In a 13.8 kV load break switch, an arc chute and its two spring contact strips hang on the fixed terminal of each pole. This part holds them there and carries their current, 84 A for a fraction of a second at each opening. Its datum is the terminal's flat face, at the level midway between two M6 threads 20 mm apart. The chute's middle plane lies 26 mm to the side of those threads. In that plane, two 4 mm rivets 20 mm apart hold the strips, 47 mm out from the face, and two M5 screws 20 mm apart hold the chute, 63 mm out. The strips lie on both sides of the part and must be 4 mm apart, to grip the moving blade's tip. 120 are needed a year.

The face and the chute's plane are at right angles, so the part is a simple angle. It is cut from 4 mm copper and folded once, with a 4 mm inside radius. The thickness is also the spacer: strips riveted to both faces lie exactly 4 mm apart.

It is 40 wide, which leaves 10 mm beyond each hole centre. The foot has two 6.6 mm holes, and its smallest section is (40 − 13.2) × 4 = 107 mm², under 1 A/mm² at 84 A. The tongue runs 73 mm out, 10 beyond the chute's screws.

The rivets have their own 4.2 mm holes, apart from the 5.5 mm screw holes. The current joint is therefore clamped metal to metal and doesn't depend on screws that bear on plastic. Silver plating keeps the contact faces good.

The part in FreeCAD (millimetres):

```python
"""Chute bracket. x = 0 on the break terminal's pad, y = 0 between its screws, z = 0 in the chute's middle plane."""

import math
import FreeCAD as App
import Part
from FreeCAD import Vector

PAD_T = 8
INSULATOR_H = 175
PAD_FACE = INSULATOR_H + PAD_T
BLADE_X = 230
FLICKER_Z = 50
FLICKER_T = 4
CHUTE_SCREWS = (375, 395)
CHUTE_FOOT_Z = 24
FINGER_W = 16
RIVET_HOLE = 4.2
CLEAR = {5: 5.5, 6: 6.6, 8: 9, 10: 11, 12: 13.5, 16: 17.5, 20: 22}  # clearance holes
X = Vector(1, 0, 0)
Z = Vector(0, 0, 1)
BOTH = (-1, 1)


def rod(d, way, length, *starts):
    """A cylinder from each start along way."""
    return [Part.makeCylinder(d / 2, length, start, way) for start in starts]


def bent(foot, end, y, t):
    """The section of bent sheet, up from z = foot at x = 0 and out to x = end; the inside radius is t."""
    top, under = t / 2, -t / 2
    cx, cz = 2 * t, top - 2 * t  # centre of the bend

    def on_bend(radius):
        return Vector(cx - radius * math.sqrt(0.5), y, cz + radius * math.sqrt(0.5))

    a, b = Vector(0, y, foot), Vector(0, y, cz)
    c, d = Vector(cx, y, top), Vector(end, y, top)
    e, f = Vector(end, y, under), Vector(cx, y, under)
    g, h = Vector(t, y, cz), Vector(t, y, foot)
    edges = [
        Part.LineSegment(a, b),
        Part.Arc(b, on_bend(2 * t), c),
        Part.LineSegment(c, d),
        Part.LineSegment(d, e),
        Part.LineSegment(e, f),
        Part.Arc(f, on_bend(t), g),
        Part.LineSegment(g, h),
        Part.LineSegment(h, a),
    ]
    return Part.Face(Part.Wire([edge.toShape() for edge in edges]))


reach, pitch = BLADE_X - PAD_FACE, CHUTE_SCREWS[1] - CHUTE_SCREWS[0]
part = bent(14 - FLICKER_Z, reach + FINGER_W + 10, -pitch, FLICKER_T).extrude(Vector(0, 2 * pitch, 0))

holes = []
for d, x in ((RIVET_HOLE, reach), (CLEAR[5], reach + FINGER_W)):
    holes += rod(d, Z, FLICKER_T, *(Vector(x, end * pitch / 2, -FLICKER_T / 2) for end in BOTH))
holes += rod(CLEAR[6], X, FLICKER_T, *(Vector(0, end * pitch / 2, CHUTE_FOOT_Z - FLICKER_Z) for end in BOTH))

result = part.cut(holes)
Part.show(result)
```
